Each of a servo motor's twelve stator teeth needs an insulating former that is machine-wound with 56 turns of 0.6 mm wire before it slides on from outside, 240,000 a year, in a class B winding on 200 V. With x outward from the motor's axis and z from the stack's middle, the tooth is 6 mm wide and 35 mm long, give or take half a 0.35 mm sheet, with a stop at x 21.8 and a yoke from x 36.5; neighbours stand 30° apart. The wire's ends go to two 0.64 mm square pins at x 33.1, 6 mm apart, which enter a wiring board whose underside lies at z 23.1.

The space between two teeth is a wedge, so every tenth of wall costs copper.

- The tube's wall is about 0.9 mm, in PBT-GF30, which flows thin, insulates and stands the heat.
- The tunnel has at least 0.1 mm play at each flank and 0.2 mm at each end, which covers a stack that is half a sheet too long.
- The inner cheek is 11.4 mm wide and the outer one 14.6 mm, following the wedge. The 9 mm between them takes 13 turns in a full layer.
- A post on the outer cheek carries the pins in round 0.8 mm holes. The square pins measure 0.9 mm across corners, so they bite without glue.
- A rest between the pins rises 1.4 mm above the post and holds the board clear of the wire wrapped round them.

Two jaws form the outside, one slide the tunnel and another the pin holes. Cheeks and post have 0.5° draft along the jaws' pull.

CAD program (FreeCAD, mm):

```python
"""Bobbin."""

import math

import FreeCAD as App
import Part
from FreeCAD import Vector

SHEET, SHEETS = 0.35, 100
STACK = SHEET * SHEETS
TOOTH_W = 6
SHOE_AT = 21.8
BOBBIN_OVER, BOBBIN_DRAFT = 1.05, 0.5
BOBBIN_PLAY, BOBBIN_END_PLAY = 0.1, 0.2  # a side; a stack is counted to its height within half a sheet
COIL_TO = 31.8
CHEEK_INNER_W, CHEEK_OUTER_W, CHEEK_OVER = 11.4, 14.6, 4.2
POST_T, POST_W, POST_H, REST_W = 2.6, 9.4, 3.3, 2.6
POST_AT = STACK / 2 + CHEEK_OVER
COIL_PIN_SPAN = 6
COIL_PIN_SEAT = 0.8
COIL_PIN_DEEP = 2.2
COIL_PIN_X = COIL_TO + POST_T / 2
WIRING_AT = 5.6  # the connection board's seat behind the stack


def round_tooth(x, over, length):
    """The block that runs round a tooth at that distance from it."""
    width = TOOTH_W + 2 * over
    height = STACK + 2 * (over + BOBBIN_END_PLAY - BOBBIN_PLAY)
    block = Part.makeBox(length, width, height, Vector(x, -width / 2, -height / 2))
    corners = [e for e in block.Edges if e.BoundBox.XLength > length / 2]
    return block.makeFillet(over - BOBBIN_PLAY, corners)


def drafted_block(x, z, length, height, width):
    """A block from the corner x, z, drafted both ways from its middle at y = 0."""
    sections = []
    for y in (-width / 2, 0, width / 2):
        inset = abs(y) * math.tan(math.radians(BOBBIN_DRAFT))
        x1, x2 = x + inset, x + length - inset
        z1, z2 = z + inset, z + height - inset
        sections.append(Part.makePolygon([
            Vector(x1, y, z1), Vector(x2, y, z1), Vector(x2, y, z2), Vector(x1, y, z2), Vector(x1, y, z1),
        ]))
    return Part.makeLoft(sections, True, True)


def bobbin_cores():
    """The tooth's tunnel, and the holes of the two pins."""
    sections = []
    for x in (SHOE_AT, COIL_TO + 1):
        grow = (COIL_TO + 1 - x) * math.tan(math.radians(BOBBIN_DRAFT))
        y = TOOTH_W / 2 + BOBBIN_PLAY + grow
        z = STACK / 2 + BOBBIN_END_PLAY + grow
        sections.append(Part.makePolygon([
            Vector(x, -y, -z), Vector(x, y, -z), Vector(x, y, z), Vector(x, -y, z), Vector(x, -y, -z),
        ]))
    tunnel = Part.makeLoft(sections, True, True)
    holes = [
        Part.makeCylinder(COIL_PIN_SEAT / 2, COIL_PIN_DEEP, Vector(COIL_PIN_X, y, POST_AT - COIL_PIN_DEEP))
        for y in (-COIL_PIN_SPAN / 2, COIL_PIN_SPAN / 2)
    ]
    return [tunnel] + holes


bobbin = round_tooth(SHOE_AT + 0.5, BOBBIN_OVER, COIL_TO - SHOE_AT)
for start, width in ((SHOE_AT, CHEEK_INNER_W), (COIL_TO, CHEEK_OUTER_W)):
    bobbin = bobbin.fuse(drafted_block(start, -POST_AT, 1, STACK + 2 * CHEEK_OVER, width))
post = drafted_block(COIL_TO, POST_AT - POST_H, POST_T, POST_H, POST_W)  # carries the pins
bobbin = bobbin.fuse(post)
rest_t = POST_T - 0.6
rest = Part.makeBox(
    rest_t, REST_W, POST_H,
    Vector(COIL_PIN_X - rest_t / 2, -REST_W / 2, STACK / 2 + WIRING_AT - POST_H),
)  # holds the connection board clear of the wire's ends
bobbin = bobbin.fuse(rest).removeSplitter()
for core in bobbin_cores():
    bobbin = bobbin.cut(core)

result = bobbin.removeSplitter()
Part.show(result)
```
